The output angle of a robot joint has to be read at the back of its motor. I want a tube that carries it there and lets the wires through.

Take the stop in the output flange as zero. The flange's seat is 11.00 mm H6, up to 14.9 mm; the stop has a 9 mm hole. A push-in rubber grommet with a 7.6 mm bore goes through that hole and 2 mm into the tube. Next come 11.2 mm holes in the gear, then the motor shaft's 11.6 mm bore. From 58.8 to 62.8 mm a PTFE-lined bush in that shaft steadies the tube; its bore is about 11.015 mm when fitted. The encoder ring has a 10.92 mm H6 bore, from 70.1 mm to its lip at 73.8 mm, and must be removable with a puller.

The tube is fixed in the flange first, then passed through from the front. It turns ±178° while the shaft round it runs at 3,000 rpm. The wires form a 3.6 mm bundle that twists inside. Make it for 2,400 joints a year.

Any wobble between the two ends reads as a false angle, so seat and journal are ground in one holding. The tube is stainless steel 304, which needs no coating over its ground fits.

The front seat is 11.03 mm, a 0.03 mm press in the flange. Over the next 0.5 mm the outside drops to 10.95 mm and keeps that size to the end. This lets the tube pass the bush with about 0.065 mm of play, and still gives the encoder ring a 0.03 mm press. In the motor shaft it clears the bore by 0.3 mm all round.

It is 73.8 mm long, from the flange's stop to the ring's lip. The 9 mm bore matches the hole in the stop, so the grommet fits both, and leaves a wall of about 1 mm. Both outer ends have 0.2 mm chamfers to start the presses.

The model, in build123d:

```python
"""Large cable tube. Ground in one holding and pressed into the output flange, so that it runs true: it carries the output's angle back to its encoder ring.
z runs from the flange's front face toward the encoder ring; the flange's stop, where the tube starts, is at z = 6.1."""

import math
from types import SimpleNamespace as Sizes
from build123d import *

ENCODER_PRESS = 0.03  # the fits that carry an angle to a reader: the cable tube in its flange, and the rings' hubs, which are bored H6
SPIGOT = 1.5
GASKET_T = 0.7
SLIDE_T = 0.5
SEAM_GAP = GASKET_T + SLIDE_T
BUSH_L = 4
TUBE_UNDER = 0.05
CIRCLIP_T = 1
NIP = 0.03
CLAMP_GAP = 0.15  # stays open between bearing housing and gear housing, so that their screws clamp the outer ring
PILLAR_H = 3
READER_T = 1
SPACER_H = 4
TUBE_END = 6
TUBE_LIP = 1
BOSS_T = 3.5
SCREWS = 6
PLATE_T = 5
GAP = 0.5
RIM = 1.2
GROOVE = 1


def module(**given):
    """One size of joint module, with the stations of its stack."""
    m = Sizes(**given)
    m.brake = m.board.brake
    m.z_nose = m.flange + GAP
    m.z_bearing = m.z_nose + m.lip
    m.z_boss = m.z_bearing + m.roller[2]
    m.z_journal = m.z_boss - SPIGOT - NIP
    m.z_split = m.z_boss + SPIGOT - CLAMP_GAP
    m.z_motor = m.z_boss + m.cup
    m.z_spline = m.z_motor - m.spline
    m.z_wall = m.z_motor + m.wall
    m.z_stack = m.z_wall + GAP + m.winding
    m.z_stack_end = m.z_stack + m.stack
    m.z_star = m.z_stack_end + m.star_rise
    m.z_disc = m.z_star - m.disc[2]
    m.z_rear_ball = m.z_star + m.brake.t + CIRCLIP_T + m.brake.edge
    m.z_bush = m.z_rear_ball - BUSH_L
    m.z_plate = m.z_rear_ball + SPIGOT
    m.z_back = m.z_rear_ball + PLATE_T
    m.z_front_ball = m.z_motor + 2.5
    m.z_reader = m.z_back + PILLAR_H
    m.z_board = m.z_reader + READER_T + SPACER_H
    m.z_top = m.z_board + m.board.t
    m.z_seam = (m.rows[0] + m.rows[1]) / 2
    m.z_rim = m.z_seam + SEAM_GAP / 2
    m.z_clock = (m.flange - 2.2, m.z_rim + 1.6)
    m.z_clamp = m.z_boss + BOSS_T
    m.recess = m.z_clamp + m.clamp - m.hub_bolts[2] - 0.4
    m.tube, m.bore, m.case, m.plate_pcd = m.board.tube, m.board.tube - 2, m.d - 1, m.d - 5.5
    m.groove_r, m.relief_r = m.shell / 2 - GROOVE, m.d / 2 + RIM + 0.3
    return m


BIG_BRAKE = Sizes(name="Brake", t=1.5, root=15.5, tip=19, tooth=4, r=18, angle=135, pin=3, stroke=2.5, nose=6, pitch=0.75, neck=0, core=5, d=9, top=12, watts=2,
                  flats=8, plug=(-23.2, -5.5, 90), leads=(215, 28), edge=1.4)
BIG_BOARD = Sizes(name="Large", d=57, t=1.6, pillars=23, hole=9, tube=11, brake=BIG_BRAKE, phase_x=2.25, phase_r=23.5, phase_pitch=4.2, out_r=15, wire_hole=1.7,
                  outlets=("+24V", "GND"), bundle=3.6, grip=3.3)
LARGE = module(name="Large", d=70, shell=80, band=7, rows=(5, 17), radial=(3, 10), clock=30, flange=9, lip=3, roller=(30, 55, 10, 8.36), seal=(38, 48), sink=5,
               frame=20, ratio=100, teeth_d=50.8, pilot=55, cup=16, spline=7, boss=34, clamp=4.5,
               hub_bolts=(8, 4, 25, 21.5), hub_pins=(4, 2.5, 24.8), ring_bolts=(12, 3, 30, 62), link_bolts=(SCREWS, 4, 12, 44),
               wall=6.5, stator=60, stack=13, winding=3, air=42, rotor=33, lead_r=26, liner=4.5, star_rise=3.5, disc=(0.5, 1.25, 0.8, 310),
               ring_pins=(3, 3, 20, 90), tie=10, board=BIG_BOARD, motor_nm=0.84, watts=264, rated=60, peak=107)


def broken(points):
    """An outline of (radius, z) corners; a third number is the chamfer of that corner."""
    out = []
    for before, corner, after in zip(points[-1:] + points[:-1], points, points[1:] + points[:1]):
        for other in (before, after) if len(corner) > 2 else (None,):
            f = corner[2] / math.dist(corner[:2], other[:2]) if other else 0
            out.append((corner[0] + f * (other[0] - corner[0]), corner[1] + f * (other[1] - corner[1])) if other else corner)
    return out


def half_section(points):
    with BuildSketch(Plane.XZ, mode=Mode.PRIVATE) as sketch:
        with BuildLine():
            Polyline(*broken(points), close=True)
        make_face()
    return sketch.sketch


def cable_tube_outline(m):
    start, end, seat, journal = m.recess + TUBE_LIP, m.z_back + TUBE_END, (m.tube + ENCODER_PRESS) / 2, (m.tube - TUBE_UNDER) / 2
    return [(m.bore / 2, start), (seat, start, 0.2), (seat, m.z_journal), (journal, m.z_journal + GAP), (journal, end, 0.2), (m.bore / 2, end)]


m = LARGE

with BuildPart() as tube:
    revolve(half_section(cable_tube_outline(m)), Axis.Z)

result = tube.part
```
